Halfway along a drone's spray boom two 16 mm tubes meet in line and must fold. The outer one swings up and back until it lies above the inner, nearly 180°. Design one part that serves both sides of this hinge, 4,000 a year. A shoulder screw, 6 mm across and 20 mm long under its head, is the hinge pin, and disc springs under its nut give friction. In flight the outer boom's weight bends the joint downward with up to 0.6 N m, and it must stay straight without a latch. A 6 mm hose passes alongside and has to be tied near the joint. Expect spray, grit and careless handling.

If the hinge lies above the tubes, weight presses the end faces together and the boom stays straight by itself. I put the pin 11.5 mm above the tube's axis. Folded flat, the tubes' axes would be 23 mm apart, so the 21 mm bodies clear each other; the hinge goes to 177°.

Each half carries two lugs, about 5 mm thick and offset to one side. Turn a second piece end for end and its lugs fill the gaps, making a stack 21 mm wide. That needs one PA6-GF30 mould, with 0.4 mm of play between the two middle lugs.

The tube sits in a 30 mm deep socket, bonded and crossed by an M3 bolt 30 mm from the joint, with flats for head and nut. The floor behind it is cored out to thin the plastic. Two eyes underneath take hose ties.

CAD program (CadQuery, mm):

```python
"""Boom knuckle. Half of the middle hinge; two of them face each other at x = 0."""

import math
import cadquery as cq

DRAFT = 0.6
LEAD_IN = 0.5
SOCKET_PLAY = 0.1  # a tube in its socket
SEAT_M3 = 8
BOOM_D = 16
CLAMP_WALL = 3
KNUCKLE_D = 21
KNUCKLE_SEATS = 20
KNUCKLE_L = 41
KNUCKLE_PIVOT_Z = 11.5
KNUCKLE_R = 7.5
KNUCKLE_BOLT = 30
KNUCKLE_T, KNUCKLE_TAIL, KNUCKLE_FLOOR, KNUCKLE_PLAY, KNUCKLE_CORE, KNUCKLE_CORE_Z = 5.25, 14, 11, 0.4, (14, 8), -2  # two lugs of each half interleave
KNUCKLE_EYES, KNUCKLE_EYE_Z, KNUCKLE_EYE_R = (15, 34), -13, 3.5  # eyes for hose ties
MID_PIN = (6, 20)


def sin(angle):
    return math.sin(math.radians(angle))


def cos(angle):
    return math.cos(math.radians(angle))


def tan(angle):
    return math.tan(math.radians(angle))


def belted(circles, offset=0):
    """The outline of a belt round circles (x, y, r), given anticlockwise."""
    corners = []
    for (x0, y0, r0), (x1, y1, r1) in zip(circles, [*circles[1:], circles[0]]):
        out = math.degrees(math.atan2(y1 - y0, x1 - x0) - math.acos((r0 - r1) / math.hypot(x1 - x0, y1 - y0)))
        corners += [(x0 + r0 * cos(out), y0 + r0 * sin(out)), (x1 + r1 * cos(out), y1 + r1 * sin(out))]
    belt = cq.Workplane("XZ").workplane(offset=offset).moveTo(*corners[0])
    for k in range(0, len(corners), 2):
        belt = belt.lineTo(*corners[k + 1]).tangentArcPoint(corners[(k + 2) % len(corners)], relative=False)
    return belt.close()


def holes(points, d):
    return cq.Workplane("XZ").pushPoints(points).circle(d / 2).extrude(KNUCKLE_D, both=True)


def socket(d, mouth, floor, draft=0):
    """A bore with a lead-in at its mouth, d across at its floor."""
    wide = d + 2 * (mouth - floor) * tan(draft)
    return (
        cq.Workplane("XZ")
        .polyline([
            (mouth, 0),
            (mouth, wide / 2 + LEAD_IN),
            (mouth - LEAD_IN, wide / 2),
            (floor, d / 2),
            (floor, 0),
        ])
        .close()
        .revolve(360, (0, 0, 0), (1, 0, 0))
    )


def knuckle_slot():
    """The room between a knuckle's lugs, drafted to open upward."""
    low = KNUCKLE_PIVOT_Z - KNUCKLE_R - 2 * KNUCKLE_PLAY
    x0, x1, y0, y1 = -KNUCKLE_R - 2, KNUCKLE_TAIL + 4, -KNUCKLE_PLAY / 2, KNUCKLE_T
    return (
        cq.Workplane("XY", origin=(0, 0, low))
        .polyline([(x0, y0), (x1, y0), (x1, y1), (x0, y1)])
        .close()
        .extrude(3 * KNUCKLE_D - low, taper=-DRAFT)
    )


def knuckle_core():
    """The pocket that thins the socket's floor under the lugs, and leaves a ledge for the tube."""
    wide, low = KNUCKLE_CORE
    return (
        cq.Workplane("YZ", origin=(KNUCKLE_FLOOR, 0, 0))
        .circle(wide / 2)
        .workplane(offset=CLAMP_WALL - KNUCKLE_FLOOR)
        .center(0, KNUCKLE_CORE_Z)
        .ellipse(wide / 2 - LEAD_IN, low / 2)
        .loft()
    )


drop = KNUCKLE_R - 2
lug = [(0, KNUCKLE_PIVOT_Z, KNUCKLE_R), (KNUCKLE_TAIL, KNUCKLE_PIVOT_Z - drop, 2)]
swept = [(0, KNUCKLE_PIVOT_Z, KNUCKLE_R + KNUCKLE_PLAY), (KNUCKLE_TAIL, KNUCKLE_PIVOT_Z + drop, 2 + KNUCKLE_PLAY)]  # by the other half's lugs
slot, core = knuckle_slot(), knuckle_core()

lugs = (
    belted(lug).extrude(KNUCKLE_T, taper=1)
    .union(belted(lug).extrude(2 * KNUCKLE_T, taper=1).mirror("XZ"))
    .cut(slot)
)
notch = belted(swept, KNUCKLE_T).extrude(-3 * KNUCKLE_T).intersect(slot)

stock = (
    cq.Workplane("XZ")
    .center(KNUCKLE_L, 0)
    .rect(2 * KNUCKLE_L, 2 * KNUCKLE_D)
    .extrude(KNUCKLE_D, taper=DRAFT)
    .mirror("XZ", union=True)
)
knuckle = (
    cq.Workplane("YZ")
    .circle(KNUCKLE_D / 2)
    .extrude(KNUCKLE_L)
    .intersect(stock)
    .cut(notch)
    .cut(belted(swept, KNUCKLE_T).extrude(KNUCKLE_D - KNUCKLE_T, taper=-1))
    .union(lugs)
)
for x in KNUCKLE_EYES:
    eye = belted([(x, KNUCKLE_EYE_Z, KNUCKLE_EYE_R), (x, -BOOM_D / 2, KNUCKLE_EYE_R + 1)])
    knuckle = knuckle.union(eye.extrude(CLAMP_WALL / 2, taper=DRAFT).mirror("XZ", union=True))

seats = (
    cq.Workplane("XZ")
    .workplane(offset=KNUCKLE_SEATS / 2)
    .center(KNUCKLE_BOLT, 0)
    .circle(SEAT_M3 / 2)
    .extrude(KNUCKLE_D - KNUCKLE_SEATS / 2, taper=-5)
)
knuckle = (
    knuckle
    .cut(socket(BOOM_D + SOCKET_PLAY, KNUCKLE_L, KNUCKLE_FLOOR, DRAFT))
    .cut(core)
    .cut(holes([(0, KNUCKLE_PIVOT_Z)], MID_PIN[0] + 0.2))
    .cut(holes([(KNUCKLE_BOLT, 0), *((x, KNUCKLE_EYE_Z) for x in KNUCKLE_EYES)], 3.2))
    .cut(seats)
    .cut(seats.mirror("XZ"))
)

result = knuckle
```
